Behind the front wall of a wafer pod's cover, a wafer holder hangs on two swinging links, and this part carries their ends on the −x side. Measured from the pod's axis and port plane, with the front toward −y, it hangs by a 3.5 mm screw from a roof boss at (−72, −113), 235.5 mm high, beside a 1.6 mm key that runs along y; the links' pins, 3.4 mm thick and 5 mm long, enter at x = −60, y = −125, at heights of 164.5 and 69 mm, and the links, by tabs 5 mm wide beside these pins, must stop 60° below level and 4° above. The wall's inner face lies at y = −128.3 by the upper pin and −130.0 by the lower, a 2 mm brace at 87 mm height, with an upright slot 3 mm wide and 14 mm long at x = −62.5, ties this part to its partner, and the two share the wafers' push of about 8 N; openers need 300 a year, pods sold alone far more.

A single screw at the top holds an arm that reaches 166.5 mm down to the lower pin, so the main question is how to keep it from turning and bending.

- **Turning:** a fork with a 1.8 mm gap straddles the roof's 1.6 mm key.
- **Bending:** the upper eye, and a heel at the lower one, end within 0.2 mm of the cover's wall. The wafers' push goes into the wall there, not up the arm.
- **Section:** two webs 2.5 mm thick form an angle, stiff both ways in a shallow space. The front web narrows from 21.5 mm to 10 mm at the foot.
- **Links:** the eyes give their pins about 0.15 mm a side. Two 3 mm pegs stop the links at the ends of their swing.
- **Brace:** two barbed pegs let it snap on without screws.

The pod's numbers justify a mould. Acetal lets the pins turn without grease, which has no place near wafers.

The part in build123d (millimetres):

```python
"""Left support."""

from math import radians, tan
from build123d import *

def slope(angle):
    return tan(radians(angle))


ON = (Align.CENTER, Align.CENTER, Align.MIN)
SIDES = (1, -1)
EDGE_BREAK = 0.5
DRAFT, LEAST_DRAFT = 1, 0.5
CLIP_PLAY = 0.1
RIB_ROOT_R = 0.7
RIB_T = 1.6
HANGER_X = 72
HANGER_Y = 113
HANGER_Z = 235.5
BIG_CLEAR = 3.9
PIVOT_Y = -125
PIVOT_ZS = (164.5, 69)
LINK_PIN_D = 3.4
LINK_PIN_L = 5
LINK_ARM_W = 5
LINK_TAB_L = 6
PIVOT_PLAY, BARB = 0.3, 0.35
SUPPORT_X, SUPPORT_Y, SUPPORT_T, SUPPORT_R = 60, -126, 2.5, 1.5
SUPPORT_W, SUPPORT_DEPTH, SUPPORT_PAD, SUPPORT_PAD_R, SUPPORT_NECK, EYE_D, EYE_L = 21.5, 19, 3, 8, 1.5, 6.2, 7.5
STOP_PEG_L, STOP_LUG_L, STOP_LUG_H, BARB_L, BARB_W, BARB_LEAD = 4, 10, 2, 1.1, 2, 28
HEEL_L, HEEL_H = 4.8, 4
SUPPORT_FOOT_W, SUPPORT_FOOT_DEPTH, SUPPORT_KNEE, FORK_Y, FORK_L, FORK_H = 10, 7, (SUPPORT_Y + 9, HANGER_Z - 30), SUPPORT_Y + 4, 4, 3
BRACE_Z = 87
BRACE_T = 2
PEG_D = 3
PEG_X = SUPPORT_X + SUPPORT_T
PEG_PITCH = 11
SWING, LINK_SPARE = 60, 4


def level(z):
    return Plane.XY.offset(z)


def across(y):
    """The x-z plane at y; it faces the front."""
    return Plane.XZ.offset(-y)


def outline(points, mode=Mode.ADD):
    """A polygon that faces up, whichever way round its points run."""
    area = sum(a[0] * b[1] - a[1] * b[0] for a, b in zip(points, [*points[1:], points[0]]))
    return Polygon(*(points if area > 0 else points[::-1]), align=None, mode=mode)


def peg(d, z0, z1, draft=LEAST_DRAFT, mode=Mode.ADD):
    """A moulded boss or core pin: d across at z0, narrowing toward z1."""
    radii = [d / 2, d / 2 - abs(z1 - z0) * slope(draft)]
    with Locations((0, 0, min(z0, z1))):
        Cone(*(radii if z1 > z0 else radii[::-1]), abs(z1 - z0), align=ON, mode=mode)


def rod(d, z0, z1, mode=Mode.ADD):
    with Locations((0, 0, min(z0, z1))):
        Cylinder(d / 2, abs(z1 - z0), align=ON, mode=mode)


def make_right_support():
    """Hangs from a boss of the roof; its origin lies on the pod's axis, in the port plane."""
    upper, lower = PIVOT_ZS
    foot, back, behind, end = lower + SUPPORT_T, SUPPORT_Y + SUPPORT_DEPTH, SUPPORT_Y + SUPPORT_T, SUPPORT_X + SUPPORT_W
    pad, parting = HANGER_Z - SUPPORT_PAD - (HANGER_X - PEG_X) * slope(LEAST_DRAFT), Plane.YZ.offset(PEG_X)
    with BuildPart() as support:
        with BuildSketch(parting):  # the front web, and the pad for the screw
            outline([(SUPPORT_Y, foot), (behind, foot), (behind, pad), (back, pad), (back, HANGER_Z), (SUPPORT_Y, HANGER_Z)])
        extrude(amount=end - PEG_X)
        draft([f for f in support.faces() if abs(f.normal_at().X) < 0.5 and f.normal_at().Z < 0.5], parting, LEAST_DRAFT)
        fillet(support.edges().sort_by_distance((end, back, HANGER_Z - SUPPORT_PAD / 2))[0], SUPPORT_PAD_R)
        with BuildSketch(across(SUPPORT_Y)):
            outline([(SUPPORT_X + SUPPORT_FOOT_W, foot), (end - SUPPORT_NECK, pad - SUPPORT_NECK - EDGE_BREAK), (end, pad - EDGE_BREAK), (end, foot)])
        extrude(amount=-SUPPORT_T, mode=Mode.SUBTRACT)
        with BuildSketch(parting):  # the inner web
            outline([(SUPPORT_Y, foot), (SUPPORT_Y + SUPPORT_FOOT_DEPTH, foot), SUPPORT_KNEE, (back, pad), (back, HANGER_Z), (SUPPORT_Y, HANGER_Z)])
        extrude(amount=-SUPPORT_T)
        fillet(support.edges().sort_by_distance((PEG_X, behind, upper))[0], RIB_ROOT_R)
        corner = support.edges().filter_by(Axis.Z).sort_by_distance((SUPPORT_X, SUPPORT_Y, upper))[0]
        fillet([corner, *support.edges().group_by(Axis.Z)[-1]], SUPPORT_R)
        with Locations((HANGER_X, FORK_Y, HANGER_Z)):  # a fork for the roof's key
            with GridLocations(RIB_T + SUPPORT_T + 0.2, 0, 2, 1):
                Box(SUPPORT_T, FORK_L, FORK_H, align=ON)
        with Locations((HANGER_X, -HANGER_Y)):
            peg(BIG_CLEAR, HANGER_Z, pad - 1, mode=Mode.SUBTRACT)
        with BuildSketch(parting) as lug:  # a lug under the upper eye carries its stop peg
            with Locations((SUPPORT_Y + SUPPORT_R, upper)):
                Rectangle(SUPPORT_R + STOP_LUG_H, STOP_LUG_L, align=Align.MAX)
            fillet(lug.vertices().group_by(Axis.Y)[0].sort_by(Axis.X)[0], SUPPORT_R)
        extrude(amount=-SUPPORT_T)
        with BuildSketch(parting), Locations((PIVOT_Y - HEEL_L / 2, lower)):  # this heel and the upper eye pass the wafers' push to the cover's wall
            SlotOverall(HEEL_L, HEEL_H)
        extrude(amount=-SUPPORT_T)
        for z, length in ((upper, EYE_L), (lower, LINK_PIN_L)):  # the eyes of the links
            with Locations(Location((SUPPORT_X, PIVOT_Y, z), (0, 90, 0))):
                rod(EYE_D, 0, SUPPORT_T)
                peg(EYE_D, SUPPORT_T, length, DRAFT)
                peg(LINK_PIN_D + PIVOT_PLAY + 0.05, 0, LINK_PIN_L, mode=Mode.SUBTRACT)
        gap = (LINK_ARM_W + PEG_D) / 2
        with Locations(Pos(SUPPORT_X, PIVOT_Y, upper) * Rot(-SWING, 0, 0) * Location((0, gap, -gap), (0, 90, 0)),
                       Pos(SUPPORT_X, PIVOT_Y, lower) * Rot(LINK_SPARE, 0, 0) * Location((0, LINK_TAB_L - 1, gap), (0, 90, 0))):  # pegs that stop the links, hanging and just past level
            rod(PEG_D, 0, SUPPORT_T)
            peg(PEG_D, 0, -STOP_PEG_L)
        with Locations(*[Location((PEG_X, SUPPORT_Y, BRACE_Z + side * PEG_PITCH / 2), (90, 0, 0)) for side in SIDES]):
            rod(PEG_D, -SUPPORT_R, BRACE_T + BARB_L)
        ledge = (PEG_D + CLIP_PLAY) / 2 + BARB
        with BuildSketch(*[level(BRACE_Z + side * PEG_PITCH / 2) for side in SIDES]):  # each peg is barbed on its outer side
            with Locations((PEG_X, SUPPORT_Y - BRACE_T)):
                outline([(0, 0), (ledge, 0), (ledge - BARB_L * slope(BARB_LEAD), -BARB_L), (0, -BARB_L)])
        extrude(amount=BARB_W / 2, both=True)
    return support.part


with BuildPart() as support:
    add(make_right_support())
    mirror(about=Plane.YZ, mode=Mode.REPLACE)

result = support.part
```
